A toy robot's left shin needs a dark, raised trim panel on its outer face. A child pushes it on by hand, and it must not come off in play.

Measure from the wheel's axle, forward and up, in mm. The shin's face is flat. It has two holes, at (25, 44) and (18.5, 27), which narrow to 3.8 mm and end 5.5 mm behind the face; the motor lies 7.9 behind it. The panel has to stay clear of the round axle housing, 26.4 mm across on the axle, and of the knee, 26.6 mm across at (33, 70.5). The tyre, 72 mm across, turns over the panel's lower part, 10 mm out from the shin's face. We need 60,000 a year, for indoor use.

The panel carries no load beyond fingers, so looks, a safe click and clearance to the wheel decide it. It is moulded in ABS.

It rises 6 mm, which leaves 4 mm to the turning tyre. Its lower edge goes round the axle housing with at least 1.4 mm between. Behind the face it is hollow, with a 1.6 mm wall, so that it cools evenly and doesn't sink, save over the pegs' two posts.

Two split pegs, 3.7 mm thick, go through the shin's holes. Their barbs measure 4.4 mm across and open behind the holes' ends, 5.6 mm down. Each leg bends 0.3 mm to pass: 1.5 × 1.25 × 0.3/5.6² = 1.8% strain, which ABS stands for the few times that it is fitted. The pegs end 6.9 mm behind the face, 1 mm short of the motor. Posts as wide as the barbs back the pegs inside the hollow. Solid, they would be 4.4 mm thick against the wall's 1.6, and the crown would sink over both, where it shows. So each post is cored from below, through the peg's slit, with a pocket 1 × 2.2 mm that ends 1.6 mm under the crown. The post's sides are then 1.8 mm thick at most, still a little over the wall; a matt grain on the crown hides what dip is left. The barbs need two slides in the mould.

The model, in CadQuery:

```python
"""Left shin panel. X runs backward, Y up from the ground and Z out from the shin's face; the wheel's axle is at X 4, Y 36."""

import math
import cadquery as cq

WALL = 1.6
CLIP = 3.7
CLIP_GRIP = 5.5
CLIP_BARB = 0.35
CLIP_SLIT = 1.1
CLIP_POST = CLIP + 2 * CLIP_BARB  # as wide as the barbs, so that the core passes them
SHIN_PANEL = [(-25, 92, 3), (-33, 80, 20), (-27.5, 55, 60), (-16, 37.5, 2), (-8, 48, 3), (13, 53.5, 3), (9, 67, 40), (-9, 88, 30)]
SHIN_PEGS = [(-21, 80), (-14.5, 63)]


def around(corners):
    """Each corner with the one before and the one after it."""
    return zip(corners[-1:] + corners[:-1], corners, corners[1:] + corners[:1])


def legs(before, corner, after):
    """The two sides that leave a corner, and the tangent of half the angle between them."""
    u, v = (cq.Vector(q[0] - corner[0], q[1] - corner[1]) for q in (before, after))
    return u, v, math.tan(u.getAngle(v) / 2)


def fitted(corners):
    """The outline with each radius cut down to what its sides have room for."""
    want = [c[2] / legs(b, c, a)[2] for b, c, a in around(corners)]
    room = [min(1, *(0.97 * side.Length / (w + other) for side, other in zip(legs(*three), (wb, wa)))) for three, (wb, w, wa) in zip(around(corners), around(want))]
    return [(x, y, r * share) for (x, y, r), share in zip(corners, room)]


def inward(corners):
    """For each side, the direction into the outline."""
    turn = math.copysign(1, sum(c[0] * a[1] - a[0] * c[1] for _, c, a in around(corners)))
    return [cq.Vector(c[1] - a[1], a[0] - c[0]).normalized() * turn for _, c, a in around(corners)]


def inset(corners, by):
    """The outline moved inward, by one distance or by one for each side."""
    by, ways, out = by if isinstance(by, list) else [by] * len(corners), inward(corners), []
    for k, (x, y, r) in enumerate(fitted(corners)):
        m, n, d, e = ways[k - 1], ways[k], by[k - 1], by[k]
        move = (m + n) * ((d + e) / 2 / (1 + m.dot(n))) + (m - n) * ((d - e) / 2 / max(1 - m.dot(n), 0.5))
        hollow = legs(corners[k - 1], corners[k], corners[(k + 1) % len(corners)])[1].dot(m) < 0
        out.append((x + move.x, y + move.y, max(r + (d + e) / 2 * (1 if hollow else -1), 0.3)))
    return out


def outline(corners, level=0):
    """The closed wire through the corners, rounded."""
    turns = []
    for before, corner, after in around(fitted(corners)):
        u, v, tangent = legs(before, corner, after)
        p, r, u, v = cq.Vector(corner[0], corner[1], level), corner[2], u.normalized(), v.normalized()
        turns.append([p + u * (r / tangent), p + (u + v).normalized() * (r * math.hypot(1, 1 / tangent) - r), p + v * (r / tangent)])
    edges = []
    for _, turn, following in around(turns):
        edges.append(cq.Edge.makeThreePointArc(*turn))
        edges.append(cq.Edge.makeLine(turn[2], following[0]))
    return cq.Wire.assembleEdges(edges)


def turned(profile, at=(0, 0)):
    """A profile (radius, height) revolved about Z."""
    return (
        cq.Workplane("XZ")
        .polyline(profile)
        .close()
        .revolve(360, (0, 0, 0), (0, 1, 0))
        .rotate((0, 0, 0), (0, 0, 1), 37)
        .translate((at[0], at[1], 0))
    )


def post(at, d, root, tip, draft=0.7):
    """A round post or core pin, d across at its tip."""
    return turned([(0, root), (d / 2 + abs(tip - root) * math.tan(math.radians(draft)), root), (d / 2, tip), (0, tip)], at)


def rib(x0, x1, y0, y1, root, tip, draft=0.7):
    """A rib that has this outline at its tip."""
    grow = 2 * abs(tip - root) * math.tan(math.radians(draft))
    return (
        cq.Workplane("XY", origin=((x0 + x1) / 2, (y0 + y1) / 2, root))
        .rect(x1 - x0 + grow, y1 - y0 + grow)
        .workplane(offset=tip - root)
        .rect(x1 - x0, y1 - y0)
        .loft(ruled=True)
    )


def mound(levels, wall=0.0, soft=0.7):
    """A faceted body that rises from Z = 0 through its levels, with softened creases. With wall: the room inside it."""
    rows = []
    for level, corners in levels:
        rows.append((level, fitted(corners) if isinstance(corners, list) else inset(rows[-1][1], corners)))
    if wall:
        faces = []  # for each band and side: how much it looks sideways and how much up
        for (low, below), (high, above) in zip(rows, rows[1:]):
            runs = [cq.Vector(p[0] + q[0] - a[0] - b[0], p[1] + q[1] - a[1] - b[1]).dot(way) / 2 for (_, a, b), (_, p, q), way in zip(around(below), around(above), inward(below))]
            faces.append([cq.Vector(high - low, max(run, 0)).normalized() for run in runs])
        hollow = [(-1, inset(rows[0][1], wall))]
        for k, (level, corners) in enumerate(rows[1:], 1):
            drop = wall if k == len(faces) else wall * min(1, 1.1 * sum(n.y for band in faces[k - 1:k + 1] for n in band) / (2 * len(corners)) + 0.25)
            by = [min(max((wall - n.y * drop) / n.x for n in sides), 1.3 * wall) for sides in zip(*faces[k - 1:k + 1])]
            hollow.append((level - drop, inset(corners, by)))
        rows = hollow
    elif soft:
        def toward(a, b):
            share = min(0.3, soft / math.hypot(b[0] - a[0], sum(math.dist(p[:2], q[:2]) for p, q in zip(a[1], b[1])) / len(a[1])))
            mix = lambda p, q: tuple(u + (v - u) * share for u, v in zip(p, q))
            return a[0] + (b[0] - a[0]) * share, [mix(p, q) for p, q in zip(a[1], b[1])]
        ends = rows + [(rows[-1][0], inset(rows[-1][1], soft))]
        rows = rows[:1] + [toward(ends[k], ends[k + step]) for k in range(1, len(rows)) for step in (-1, 1)][:-1] + ends[-1:]
    return cq.Workplane(obj=cq.Solid.makeLoft([outline(corners, level) for level, corners in rows], True))


def bore(at, d, z0, z1):
    return post(at, d, z0, z1, 0)


def clip(at, face=0.0):
    """A split peg under a face; its barbs open behind the boss that it goes through."""
    r, foot = CLIP / 2, face - CLIP_GRIP - 0.1
    barb = turned([(0, foot), (r - CLIP_BARB, foot), (r, foot - 0.15), (r, foot - 0.4), (r - 0.45, foot - 1.3), (0, foot - 1.3)], (CLIP_BARB, 0))
    leg = (
        bore((0, 0), CLIP, face + 0.5, foot - 0.3)
        .union(barb)
        .intersect(rib(CLIP_SLIT / 2 + 0.05, 3, -3, 3, face + 1, foot - 2, 0.6))
    )
    return leg.union(leg.mirror("YZ")).translate((at[0], at[1], 0))


def shin_panel_body(wall=0.0):
    return mound([(0, SHIN_PANEL), (2.4, 0.3), (6, [(-22.5, 84, 2), (-26.5, 78, 12), (-22, 57, 50), (-16, 46, 2), (-9.5, 52, 4), (6, 56.5, 2), (4, 65, 30), (-11, 81, 20)])], wall, 0.5)


room = shin_panel_body(WALL)
for p in SHIN_PEGS:
    room = room.cut(post(p, CLIP_POST, 8, 0))
for x, y in SHIN_PEGS:
    room = room.union(rib(x - 0.45, x + 0.45, y - 1.05, y + 1.05, -0.5, 6 - WALL, 0.6))  # cores the posts through the pegs' slits, lest the crown sink

panel = shin_panel_body().cut(room)
for p in SHIN_PEGS:
    panel = panel.union(clip(p))

result = panel
```
